The electronics bay under a drone needs a skin along its left side. Datum: bay centre on the floor's top face; x outward, y to the rear.

- A plate closes the bay at z = 37. Floor and plate must seat on the standoffs, not on the skin.
- Standoffs, 6 mm in diameter, at (23, ±65). The end caps' round sleeves, 9.4 mm across, at (20, ±129).
- The floor has a 3.4 mm hole at (29, 0), and is 3 mm thick.
- Wires bend out to x = 30.2 for |y| < 19, and enter there just under the plate.
- An antenna socket hangs 10 mm below the plate at (34, -73), 9.2 mm across; its cable goes inward. Nuts 6.3 mm across hang at (26.5, ±40).
- A USB-C plug, 12.35 x 6.5 mm, enters at y = 0, z = 11.
- A 12 W video unit at y = -97 needs air.
- No screws; 60 a year.

Pockets, slots and bulges on one thin skin would need a complicated mould. At 60 a year I print it in PA12, 1.8 mm thick.

Two sleeves with 6.4 mm bores slide over the standoffs, a tapered peg drops into the floor's hole, and hollows at the ends lean on the caps' sleeves. That holds the wall without screws. The skin and both sleeves stop 0.3 mm under the plate, at 36.7 mm. Printed PA12 can easily be 0.3 mm out at this length, and a sleeve drawn the full 37 mm would then keep the floor or the plate off the standoff. One drawn at 36.7 mm that prints 0.3 mm long only just reaches 37 mm, so floor and plate still seat on the standoffs.

The wall bulges to x = 33 in the middle, which puts its inner face at 31.2, outside the bending wires. Beyond that it narrows to 28 and less. A notch 41 mm long and 7 mm deep lets the wires in under the plate. Hollow cones cover the socket and the nuts and run out into the wall; a slot behind the socket passes its cable. The cone at (34, 73) covers nothing, and only mirrors the socket's.

Air enters through a 9 x 21 mm window and four slits near the video unit, and leaves through two lower openings. The USB window is 13.5 x 8 mm.

The model, in CadQuery:

```python
"""Left wall."""

import cadquery as cq

BAY_H = 37
END_POST, MID_POST = (20, 129), (23, 65)
SLEEVE_D, SLEEVE_BORE, WALL_T = 9.4, 6.4, 1.8
PRINT_PLAY = 0.3  # the skin ends this far short of the plate and of the caps' sleeves, and the sleeves over the standoffs this far short of the plate
RIB_W, RIB_FROM, PEG_X, PEG_L = 4, 85, 29, 2.5
END_W, END_Y = END_POST[0] + 5, END_POST[1] + 5
SIDE_W, BELLY_W, BELLY_Y, SHOULDER_Y = 28, 33, 25, 33  # half widths of the bay, and where they change
SMA = (34, 73)
FAIRINGS = [(*SMA, 7.5, 4, 30), (28.5, 40, 6.5, 2, 25)]  # x, y, radius at the top, depth of the straight part, whole depth
FAIRING_T, FAIRING_HOLLOW = 1.4, 0.6  # wall, and the share of the depth that is hollow
WIRE_NOTCH_W, WIRE_NOTCH_H, USB_WINDOW = 41, 7, (13.5, 8)
COAX_NOTCH = (6, 4, 18)  # from the bay into the antenna's fairing
INTAKE, LOUVRES, LOUVRE = (-117, 9, 21), (-94, -99, -104, -109), (1.6, 17)
OUTLETS, OUTLET_H = [(94, 8.5, 15), (-37, 11, 12)], 10  # y, z and length
STACK_GAP = 8
FOOT_GAP = 4
LOCK_GAP = 6
BOARD_T = 1.6
GROMMET_LIP = 1.5
ESC_Z = {"upper": FOOT_GAP, "lower": FOOT_GAP + BOARD_T + STACK_GAP}  # depths of the two speed controllers under the plate, named for the motors that they drive
FC_Z = ESC_Z["lower"] + BOARD_T + LOCK_GAP + GROMMET_LIP


def fairing(x, y, r, straight, depth, inset=0):
    """A cone that runs out into the wall below a socket or nut; with an inset, the room inside it."""
    t = (FAIRING_HOLLOW * depth - straight) / (depth - straight) if inset else 1
    sections = [(x, r, 0), (x, r, straight), (x + t * (SIDE_W - 1.1 - x), r + t * (0.6 - r), straight + t * (depth - straight))]
    circles = [cq.Wire.makeCircle(radius - inset, cq.Vector(at, y, BAY_H - down), cq.Vector(0, 0, 1)) for at, radius, down in sections]
    return cq.Workplane(obj=cq.Solid.makeLoft(circles, True))


def sleeve_bore():
    r, top = SLEEVE_BORE / 2, BAY_H - PRINT_PLAY
    return (
        cq.Workplane("XZ")
        .polyline([(0, 0), (r, 0), (r, top - 0.5), (r + 0.5, top), (0, top)])  # lead-in
        .close()
        .revolve(360, (0, 0), (0, 1))
    )


def headroom():
    """What a printed skin leaves free under the middle plate."""
    return cq.Workplane("XY", origin=(0, 0, BAY_H)).box(4 * BELLY_W, 4 * END_Y, 2 * PRINT_PLAY)


def window(y, z, length, height, r):
    """A cutter with rounded corners, through the wall."""
    return (
        cq.Workplane("YZ", origin=(0, y, z))
        .rect(length, height)
        .extrude(2 * BELLY_W)
        .edges("|X")
        .fillet(r)
    )


def bay_wall():
    end = END_POST[1] - 2.5
    line = [(BELLY_W, BELLY_Y), (SIDE_W, SHOULDER_Y), (SIDE_W, MID_POST[1] + 5), (END_W + 0.3, end)]
    line = [(x, -y) for x, y in reversed(line)] + line
    end_posts = [(END_POST[0], side * END_POST[1]) for side in (-1, 1)]
    mid_posts = [(MID_POST[0], side * MID_POST[1]) for side in (-1, 1)]
    inner = [(x - WALL_T, y) for x, y in line]

    wall = cq.Workplane("XY").polyline(line + inner[::-1]).close().extrude(BAY_H)
    room = cq.Workplane("XY").polyline(inner + [(0, end), (0, -end)]).close().extrude(BAY_H)
    for x, y, *cone in FAIRINGS:
        for side in (-1, 1):
            wall = wall.union(fairing(x, side * y, *cone).cut(room))
            wall = wall.cut(fairing(x, side * y, *cone, FAIRING_T))

    rib = [(x - WALL_T / 2, y) for x, y in line] + [(x - WALL_T - RIB_W, y) for x, y in reversed(line)]
    bottom_rib = cq.Workplane("XY").polyline(rib).close().extrude(WALL_T)
    top_ribs = (
        cq.Workplane("XY", origin=(0, 0, BAY_H))
        .polyline(rib)
        .close()
        .extrude(-WALL_T - PRINT_PLAY)
        .cut(cq.Workplane("XY", origin=(0, 0, BAY_H)).box(4 * BELLY_W, 2 * RIB_FROM, BAY_H))
    )
    wall = wall.union(bottom_rib).union(top_ribs).cut(headroom())

    # stands in the floor
    wall = wall.union(cq.Workplane(obj=cq.Solid.makeCone(1.2, 1.45, PEG_L, cq.Vector(PEG_X, 0, -PEG_L))))
    # the ends lean on the nose's and the tail's sleeves
    wall = wall.cut(cq.Workplane("XY").pushPoints(end_posts).circle(SLEEVE_D / 2 + PRINT_PLAY).extrude(BAY_H))
    wall = wall.cut(
        cq.Workplane("XY", origin=(SIDE_W - 1, -SMA[1], BAY_H - COAX_NOTCH[2])).box(*COAX_NOTCH, centered=(True, True, False))
    )

    # the standoffs, not these, carry the plate
    wall = wall.union(cq.Workplane("XY").pushPoints(mid_posts).circle(SLEEVE_D / 2).extrude(BAY_H - PRINT_PLAY))
    for x, y in mid_posts:
        wall = wall.cut(sleeve_bore().translate((x, y, 0)))

    wall = wall.cut(window(0, BAY_H, WIRE_NOTCH_W, 2 * WIRE_NOTCH_H, 2))
    wall = wall.cut(window(INTAKE[0], BAY_H / 2, *INTAKE[1:], 1))
    wall = wall.cut(
        cq.Workplane("YZ").pushPoints([(y, BAY_H / 2 - 2) for y in LOUVRES]).rect(*LOUVRE).extrude(2 * BELLY_W)
    )
    for y, z, length in OUTLETS:
        wall = wall.cut(window(y, z, length, OUTLET_H, 1.5))
    return wall


# takes a USB-C plug's 12.35 x 6.5 body
result = bay_wall().cut(window(0, BAY_H - FC_Z - BOARD_T - 1.6, *USB_WINDOW, 2))
```
